Two of these close the broad sides of a flat vacuum gate valve, so we need 800 a year. Measure from the port's centre. A rim, 3 mm thick and 27.8 mm high, runs round three sides. It is 142 mm wide outside, and its closed end lies at y = −64.5 mm with 6 mm outside corners. The room between the plates must be 27 mm, because it sets the gate seal's squeeze. The open end enters a body flange's socket, 142.2 × 33.2 mm with 2.1 mm corners, as far as y = 204.5 mm. A port flange's 116 mm spigot passes through at the centre; its end, flush inside, is the gate's seat on one plate. On the other run four wheels, 60.3 to 67.1 mm from the centreline, with 550 N each. Outside, each port flange's disc, 151.6 mm across and 21.2 mm thick, is brazed to its plate. Air presses from outside at 1 bar. Joints stay vacuum-tight at 150 °C.

The plate has to hold off the atmosphere and fix a 27 mm room. I laser-cut it from 3 mm 304 sheet, which can be vacuum brazed and needs no coating. Two such plates and the room make 33 mm, which fits the socket. The port flange's disc stiffens it round the port; from there to the body flange the free plate is 136 mm wide and on average 136 mm long. Taken as a 136 mm square panel with fixed edges, the plate sees 0.31 × 0.1 MPa × 136² / 3² = 64 MPa.

A rebate 0.4 mm deep is milled along three edges. The rim stands in it, so 27.8 − 2 × 0.4 leaves 27 mm. The rim's milled height and the depth of both rebates, measured from the inner face, govern; the sheet's thickness does not. The rebate is 3.2 mm wide for the 3 mm rim.

The port hole is 116.2 mm, which leaves 0.1 mm round the spigot for braze. Its edge stays 2.2 mm inside the wheels' track. The outer edges are rounded 2 mm to enter the socket's corners; the edge at the open end stays square.

The part in CadQuery (millimetres):

```python
"""Case plate."""

import cadquery as cq

SPIGOT_D, SPIGOT_PLAY = 116, 0.2  # its end is the gate's seat
CASE_W = 142
CASE_END_Y = -64.5
CASE_CORNER_R = 6
CASE_EDGE_R = 2
WALL = 3  # two plates on a bent rim
REBATE, REBATE_PLAY = 0.4, 0.2  # the rim's milled edges stand in rebates of the plates
FLANGE_Y = 199.5
SOCKET_DEPTH = 5
MOUTH_Y = FLANGE_Y + SOCKET_DEPTH


def case_slab(z, thickness, inset=0):
    return (
        cq.Workplane("XY", origin=(0, CASE_END_Y + inset, z))
        .box(
            CASE_W - 2 * inset,
            MOUTH_Y - CASE_END_Y - inset,
            thickness,
            centered=(True, False, False),
        )
        .edges("|Z and <Y")
        .fillet(CASE_CORNER_R - inset)
    )


plate = (
    case_slab(REBATE, WALL - REBATE)
    .faces(">Z")
    .edges("not >Y")
    .fillet(CASE_EDGE_R)
    .union(case_slab(0, REBATE, WALL + REBATE_PLAY))
    .faces("<Z")
    .workplane(origin=(0, 0, 0))
    .hole(SPIGOT_D + SPIGOT_PLAY)
)

result = plate
```
